Design the removable half of a handlebar clamp. The stem holds the other half.

Origin: the bar's axis at the middle of the clamp, y forward, z up.

- Bar: 25.4 mm in diameter at the clamp, knurled, over a length of 44 mm.
- Stem: its face is at y = -1, 38 mm along the bar and 48 mm high. It has four M5 threads, 22 mm apart along the bar and 37 mm apart in height.
- Screws: M5 socket heads, 8.5 mm across, fitted from the front.
- The bar must not turn under 500 N on a horn that reaches 130 mm forward, which is 65 Nm.
- The plate must come off without removing grips or levers.
- Outdoor use, in rain and salt.

Yearly need: 20,000.

First the clamp force. At a friction of 0.2, holding 65 Nm on a 12.7 mm radius takes 65,000 / (2 x 0.2 x 12.7) = 12.8 kN, or 3.2 kN a screw, which suits M5.

The shape is the same all along the bar, so I saw it from a 6061 extrusion, 38 mm long to match the stem, and drill four 5.5 mm holes. It is then anodised. No forging die is needed.

The wall round the bar is 3.2 mm thick. Each side pulls 6.4 kN through 38 x 3.2 mm, so the hoop stress is 53 MPa. The ears are 7 mm thick, because the screws load them in bending. They are 48 mm high overall, like the stem, and the screw heads sit just clear of the curved wall.

The plate's back face stops 1 mm ahead of the bar's axis. That leaves 2 mm to the stem, so the screws squeeze the bar and the two faces don't meet.

The part in FreeCAD (millimetres):

```python
"""Faceplate."""

import FreeCAD as App
import Part
from FreeCAD import Vector

STEM_WIDTH = 38
FACE_HEIGHT, FACE_WALL, FACE_GAP, FACE_SEAT, FACE_SCREWS = 48, 3.2, 1, 8, (22, 37)
BULGE_D = 25.4


def cap_section(height, wall, bar):
    """The half of a clamp that is screwed over a bar of that diameter."""
    start = Vector(-STEM_WIDTH / 2, 0, 0)
    along = Vector(1, 0, 0)

    plate = Part.makeBox(
        STEM_WIDTH,
        FACE_SEAT - FACE_GAP,
        height,
        Vector(-STEM_WIDTH / 2, FACE_GAP, -height / 2),
    )
    corners = [
        e for e in plate.Edges if abs(e.tangentAt(e.FirstParameter).x) > 0.9
    ]
    plate = plate.makeFillet(1.2, corners)

    bulge = Part.makeCylinder(bar / 2 + wall, STEM_WIDTH, start, along)
    bulge = bulge.cut(
        Part.makeBox(
            STEM_WIDTH + 2,
            height,
            height,
            Vector(-STEM_WIDTH / 2 - 1, FACE_GAP - height, -height / 2),
        )
    )
    bore = Part.makeCylinder(
        bar / 2, STEM_WIDTH + 2, start - along, along
    )
    return plate.fuse(bulge).cut(bore).removeSplitter()


body = cap_section(FACE_HEIGHT, FACE_WALL, BULGE_D)
screws = [
    Part.makeCylinder(
        2.75,
        FACE_SEAT + 10,
        Vector(x * FACE_SCREWS[0] / 2, 0, z * FACE_SCREWS[1] / 2),
        Vector(0, 1, 0),
    )
    for x in (-1, 1)
    for z in (-1, 1)
]
body = body.cut(screws)

result = body
Part.show(result)
```
